A decorative face plate covers the front of a welded vacuum column, and another covers the back. Each is held by four M5 x 10 countersunk screws, and each screw needs something to bite into that does not pierce the vacuum wall.

Take the wall's outer face as datum. The wall is 3 mm stainless 304L. The inside of the face plate lies 10 mm out from it, and the plate is 2 mm thick, so the screw reaches 8 mm in. The wall is flat to 3 mm beyond the screw's axis on one side, then curves away with a 6 mm outer radius.

The load is a quarter of a 0.6 kg plate and the push of a hand. The pump is baked at up to 300 °C, and the joint to the wall must not cause a leak. Yearly need: 2,400.

This is a threaded spacer that stays on the air side. I turn it from 304L bar, the same steel as the wall, so it can be TIG welded on without a filler problem.

It is 10 mm long, to fill the space between wall and plate. The M5 thread runs right through, which is simple to tap. The screw enters 8 mm, so its tip stops 2 mm short of the wall and cannot press on it.

A diameter of 10 mm leaves 2.5 mm of metal round the thread. The edge passes the end of the wall's flat by 2 mm, where the gap is only 6 - √(6² - 2²) = 0.34 mm, and the weld can close that. A larger boss would stand further off the curve.

The mouth of the thread is chamfered to 7.6 mm, because the screw's head is deeper than the 2 mm plate and still about 7.2 mm wide where it enters the boss.

The model, in CadQuery:

```python
"""Plate boss. Its mouth, against the face plate, is at z = 0; the wall's outer face is at z = -10."""

import cadquery as cq

COLUMN_D = 168
SHEET = 2
TAP_MOUTH = {3: 3.4, 4: 5.4, 5: 7.6, 6: 6.6, 8: 9}  # chamfer of a tapped hole
BODY_D = 144
PLATE_BOSS_D = 10
PLATE_BOSS_L = (COLUMN_D - BODY_D) / 2 - SHEET
size = 5
d = PLATE_BOSS_D
length = PLATE_BOSS_L

result = (
    cq.Workplane("XY")
    .circle(d / 2)
    .extrude(-length)
    .faces(">Z")
    .workplane()
    .cskHole(size, TAP_MOUTH[size], 90)
)
```
